Beside the air cylinder that presses a bag down run two guide rods, 12 mm in diameter. Each needs a housing that hangs from the carriage above and holds its bush. Heights are from the underside of the carriage plate.

The plate is 15 thick and has an M22 × 1.5 thread right through, 54 from the cylinder's axis; the cylinder is 47 square. Under the plate a second air cylinder lies past the outer side of one rod, its flank 16 from that rod's axis. The bush is bronze, 18 outside, 37 long in its seat, with a flange 25 across and 3 thick underneath. The rod passes up through the housing and the plate.

The press plate's upper face is at −181 when raised and −311 when down. Friction on a moving bag then pushes each rod sideways with 72 N. The nearer the bush is to the press plate, the less the rod bends, but leave 40 free above the raised plate. Dusty. 240 a year.

To bring the bush low, the housing is a sleeve 120 long under the plate. The rod's free length is then 188 at full stroke, not over 300, and 58 stays free above the raised press plate.

It is turned from 6061-T6 bar and drilled from both ends. The body is 24 across, which leaves a 3 wall round the 18 seat and about 18 to the cylinder between the rods and 4 to the second one. Above the seat a 14 bore clears the rod by 1 all round.

The top is threaded M22 × 1.5 and ends 1 below the plate's upper face. The body's shoulder seats against the underside, with a relief above it. That relief is the weakest section: 19.8 outside and 14 inside, 570 mm³. 72 N acting 311 lower gives 22 N m, or 39 MPa.

Two flats, 22 across and 12 long, take a spanner near the top. Anodised, with the fits masked.

The part in build123d (millimetres):

```python
"""Guide sleeve, upright. z = 0 is its lower end, 120 below the carriage plate's underside."""

from build123d import *

LEAD = 0.5
THICK = 15
FINE_DEPTH = 1.1
SLEEVE_D, SLEEVE_L, SLEEVE_THREAD, SLEEVE_BORE, SLEEVE_FLATS, GUIDE_BUSH = 24, 120, 22, 14, 22, (18, 38)  # the bush's seat


def half_section(points):
    """(radius, height) points, to be revolved about z."""
    with BuildSketch(Plane.XZ) as sketch:
        Polygon(*points, align=None)
    return sketch.sketch


def block(x, y, z, mode=Mode.ADD):
    """A box between two x, two y and two z."""
    with Locations((sum(x) / 2, sum(y) / 2, sum(z) / 2)):
        Box(abs(x[1] - x[0]), abs(y[1] - y[0]), abs(z[1] - z[0]), mode=mode)


SLEEVE_TOP, SLEEVE_RELIEF = SLEEVE_L + THICK - 1, 3
SLEEVE = [(GUIDE_BUSH[0] / 2 + LEAD, 0), (SLEEVE_D / 2 - LEAD, 0), (SLEEVE_D / 2, LEAD), (SLEEVE_D / 2, SLEEVE_L), (SLEEVE_THREAD / 2 - FINE_DEPTH, SLEEVE_L),
          (SLEEVE_THREAD / 2 - FINE_DEPTH, SLEEVE_L + SLEEVE_RELIEF), (SLEEVE_THREAD / 2, SLEEVE_L + SLEEVE_RELIEF), (SLEEVE_THREAD / 2, SLEEVE_TOP - 1.2), (SLEEVE_THREAD / 2 - 1.2, SLEEVE_TOP),
          (SLEEVE_BORE / 2, SLEEVE_TOP), (SLEEVE_BORE / 2, GUIDE_BUSH[1]), (GUIDE_BUSH[0] / 2, GUIDE_BUSH[1]), (GUIDE_BUSH[0] / 2, LEAD)]
FLATS_Z = (SLEEVE_L - 22, SLEEVE_L - 10)

with BuildPart() as sleeve:
    revolve(half_section(SLEEVE), Axis.Z)
    for s in (-1, 1):
        block((-SLEEVE_D, SLEEVE_D), (s * SLEEVE_FLATS / 2, s * SLEEVE_D), FLATS_Z, Mode.SUBTRACT)  # spanner flats

result = sleeve.part
```
